Design one cover that closes either side of a robot's forearm over a belt drive. Two per arm, 600 a year.

Datum: wrist axis and the forearm's centre line, heights from the top of the squeezed gasket on the seat.
- The seat's edge is an arc of 32.6 mm radius round the wrist axis. It widens to 77 mm overall from 85 mm back, and ends at a step 168 mm back.
- M3 threads lie 29 ahead on the centre line, then at 23 back, ±30.5; 89 back, ±34.5; and 156 back, ±34.5.
- Pulleys 22 mm across stand 2.5 mm above the gasket. One is on the wrist axis. The other is 90 mm back on one side of the arm and 138 mm on the other, and moves ±1.5 mm for tensioning.
- Behind the step, the forearm's skin is 5 mm above the gasket; don't stand more than 1 mm over it.

A rubber gasket lies beneath. Expect knocks, and dust outside. Users will want to clip a light hose to it with M5 screws.

The belt needs room inside a cover that may hardly rise above the skin. A 5 mm plate lies flush with it, and a pocket 3.5 mm deep clears the pulleys by 1 mm and leaves a 1.5 mm skin.

The pocket is 24 mm wide, 1 mm more than the pulleys on each side, and its far end is centred 141 mm back. That takes the longer drive with its travel, so the same symmetrical piece fits both sides.

Each M3 head sits in a notch on 2 mm of metal, so a 3 mm head ends flush. The notches open to the nearest edge, where dirt can fall out. Two M5 threads, 60 mm back and 16 mm off the centre line, go through full thickness beside the pocket. They open into the belt's room, and an empty one would be a 5 mm hole for dust. So each is shut by an M5 set screw, 5 mm long, in threadlocker; it ends flush, and comes out only when a clip's screw takes its place. The outer edge is rounded to 4 mm, except at the step, where a 1 mm gap remains.

6061-T6 plate is milled from outside, then from inside. It takes threads and knocks, and needs no tooling.

The part in CadQuery (millimetres):

```python
"""Forearm cover."""

import math
import cadquery as cq

SEAM = 1  # between the cover and the step behind it
CLEAR = {2.5: 2.9, 3: 3.4, 4: 4.5, 5: 5.5, 6: 6.6, 8: 9.0}
COUNTERBORE = {2.5: 5, 3: 6.2, 4: 8, 5: 9.5, 6: 11, 8: 14}
BELT_RIM = 22  # HTD 3M
J6_CENTRES = 138
BELT_TRAVEL = 3
TUBE_DEEP = 39
TUBE_EDGE = 4
TIP_R, TAPER_X = 33, -85
TAPER_R = 30
SIDE_START = -168
SIDE_THICK = 5
SIDE_SKIN = 1.5
SIDE_GRIP = 2
SIDE_GAP = 0.4  # the cover's edge inside the forearm's outline
SIDE_SCREWS = [(29, 0), (-23, 30.5), (-23, -30.5), (-89, 34.5), (-89, -34.5), (-156, 34.5), (-156, -34.5)]
SIDE_MOUNTS = [(-60, 16), (-60, -16)]  # an M5 x 5 set screw in threadlocker shuts each one that holds no clip
NOTCH_RUN = 10  # from a screw to beyond the edge


def polar(r, angle, at=(0, 0)):
    return at[0] + r * math.cos(math.radians(angle)), at[1] + r * math.sin(math.radians(angle))


# the taper's flank touches the tip and the taper's arc, both at this angle
taper_y = TUBE_DEEP - TAPER_R
flank = math.degrees(math.atan2(taper_y, TAPER_X) - math.acos((TIP_R - TAPER_R) / math.hypot(TAPER_X, taper_y)))

start = SIDE_START + SEAM
half = TUBE_DEEP - SIDE_GAP
tip_r, taper_r = TIP_R - SIDE_GAP, TAPER_R - SIDE_GAP
upper, lower = (TAPER_X, taper_y), (TAPER_X, -taper_y)

cover = (
    cq.Workplane("XY")
    .moveTo(start, -half)
    .lineTo(TAPER_X, -half)
    .threePointArc(polar(taper_r, -(90 + flank) / 2, lower), polar(taper_r, -flank, lower))
    .lineTo(*polar(tip_r, -flank))
    .threePointArc((tip_r, 0), polar(tip_r, flank))
    .lineTo(*polar(taper_r, flank, upper))
    .threePointArc(polar(taper_r, (90 + flank) / 2, upper), (TAPER_X, half))
    .lineTo(start, half)
    .close()
    .extrude(SIDE_THICK)
    .faces(">Z")
    .edges("not <X")
    .fillet(TUBE_EDGE)
)

# belt pocket
pocket_d = BELT_RIM + 2
pocket_run = J6_CENTRES + BELT_TRAVEL
cover = cover.cut(
    cq.Workplane("XY")
    .center(-pocket_run / 2, 0)
    .slot2D(pocket_run + pocket_d, pocket_d)
    .extrude(SIDE_THICK - SIDE_SKIN)
)

# Each screw head lies in a notch that opens toward the nearest edge.
for x, y in SIDE_SCREWS:
    angle = math.copysign(flank if x > TAPER_X else 90, y) if y else 0
    cover = cover.cut(
        cq.Workplane("XY", origin=(0, 0, SIDE_GRIP))
        .pushPoints([polar(NOTCH_RUN / 2, angle, (x, y))])
        .slot2D(NOTCH_RUN + COUNTERBORE[3], COUNTERBORE[3], angle)
        .extrude(SIDE_THICK - SIDE_GRIP)
    )

# cover screws and mounts
cover = cover.cut(cq.Workplane("XY").pushPoints(SIDE_SCREWS).circle(CLEAR[3] / 2).extrude(SIDE_GRIP))
cover = cover.cut(cq.Workplane("XY").pushPoints(SIDE_MOUNTS).circle(5 / 2).extrude(SIDE_THICK))

result = cover
```
